This is the table under the lower electrode of a blotting cell. It rides on four posts and presses a wet stack upward. Datum: centre of its top face, in mm, front toward −y.

- Posts: 10 mm shanks at (±132, ±63.5). Their collars, 11.9 mm across the flat, stop the top face at z 0.
- A spring round each post, 20 mm outside, pushes up under it with 10 to 20 N. Travel is 11 mm down.
- Electrode: 1 mm titanium, 241 × 181, on top. M3 countersunk screws at (±114.5, ±81). Its front edge bends down, inner radius 2, inner face at y −89.5.
- A wire terminal behind that bend, at x 85, z −7, reaches back to y −80 and needs finger room.
- The stack presses with 61 N over 240 × 160 and should stay flat within 0.3 mm.
- Well: 294 × 183 inside.
- At most 1 kg. 4 to 45 °C, methanol buffer, ethanol wipes.

Flatness and mass decide the sheet. In 12 mm polycarbonate the plate weighs about 0.74 kg and sags 0.24 mm between the posts under 61 N. At 8 mm it would sag 0.8 mm. Metal could be thinner, but it would be live under the electrode.

It is routed from sheet whose faces stay as supplied, 292 × 181 mm, which leaves about 1 mm to the well on each side. The post holes are 10.8 mm: free on the shanks, yet small enough for the collars to catch.

The front edge is set back to y −87.5 behind the electrode's bend. A notch 32 mm wide and 12.5 mm deep clears the terminal.

Alcohol cracks polycarbonate under stress, so there are no threads. The electrode's screws pass through 3.8 mm holes, opened to 5.2 mm at the top, into nuts below. There they can lean as the plastic outgrows the titanium by about 0.2 mm.

CAD program (CadQuery, mm):

```python
"""Platform."""

import cadquery as cq

PLATFORM_X = 146
PLATFORM_R = 4
PLATFORM_T = 12
GUIDE_D = 10.8
NOTCH_W = 32
NOTCH_Y = -75
PLATE_X = 120.5
PLATE_Y = 90.5
PLATE_T = 1
PLATE_SCREWS = [(x, y) for x in (-114.5, 114.5) for y in (-81, 81)]
LOOSE_D, LOOSE_MOUTH_D = 3.8, 5.2  # the nylon screws lean in these holes as plate and plastic warm
FLANGE_R = 2
TERMINAL_X = 85
POST_X = 132
POST_Y = 63.5
EDGE_Y = PLATE_T + FLANGE_R - PLATE_Y  # the platform's front edge, behind the flange's bend
POSTS = [(x, y) for x in (-POST_X, POST_X) for y in (-POST_Y, POST_Y)]


def platform_outline():
    """The front edge is set back for the anode's flange, and notched for the terminal behind it."""
    right = [(PLATE_X + 1, EDGE_Y), (PLATE_X + 5, -PLATE_Y), (PLATFORM_X, -PLATE_Y), (PLATFORM_X, PLATE_Y)]
    x0, x1 = TERMINAL_X - NOTCH_W / 2, TERMINAL_X + NOTCH_W / 2
    return right + [(-x, y) for x, y in reversed(right)] + [(x0, EDGE_Y), (x0, NOTCH_Y), (x1, NOTCH_Y), (x1, EDGE_Y)]


result = (
    cq.Workplane("XY")
    .polyline(platform_outline())
    .close()
    .extrude(-PLATFORM_T)
    .edges("|Z")
    .fillet(PLATFORM_R)
    .pushPoints(POSTS)
    .hole(GUIDE_D)
    .pushPoints(PLATE_SCREWS)
    .cskHole(LOOSE_D, LOOSE_MOUTH_D, 90)
)
```
